- Rear wall of a small drawer box in a 1:12 desk.
- Datum: the drawer's running surface, z = 0.
- It stands on the drawer's bottom, whose upper face is at z = 1.5, flush with the bottom's rear end.
- The drawer's two sides are glued on afterwards, with their inner faces 11 apart and upper edges at z = 10.5.
- The underside of the desk's top is 0.5 above those edges. When the drawer is far out it tips, and its rear upper edge rests there.
- The drawer weighs a few grams and is pushed and pulled with a finger.
- Two per desk, 10,000 a year.

This is the first wall glued to the bottom, so it has to stand up by itself while the sides go on. I make it 3 mm thick: a steady foot, and 3 x 9 = 27 mm² of glue at each end to keep the box square.

It is 11 long and 9 high. That brings its upper edge level with the sides, so when the drawer tips the whole rear edge bears on the case, and no single corner.

Spruce is strong enough for a drawer of a few grams. The grain runs from side to side, along the 11 mm. A sawn block with no rebates or grooves does the job, so sawing is the only operation.

The part in FreeCAD (millimetres):

```python
"""Side drawer back. Here z = 0 is its own underside, 1.5 above the drawer's running surface."""

import FreeCAD as App
import Part
from FreeCAD import Vector

CASE_W = 89
SIDE_T = 6
THIN = 1.5
SPAN = CASE_W - 2 * SIDE_T
WIDE_W = 36
DEEP_H = 11
DEEP_W = (SPAN - WIDE_W) / 2 - SIDE_T
BACK_T = 3
PLAY = 0.5
DEEP_IN = (DEEP_W - PLAY - 2 * THIN, DEEP_H - PLAY - THIN)
width = DEEP_IN[0]
length = BACK_T
height = DEEP_IN[1]

result = Part.makeBox(width, length, height, Vector(-width / 2, -length / 2, 0))
Part.show(result)
```
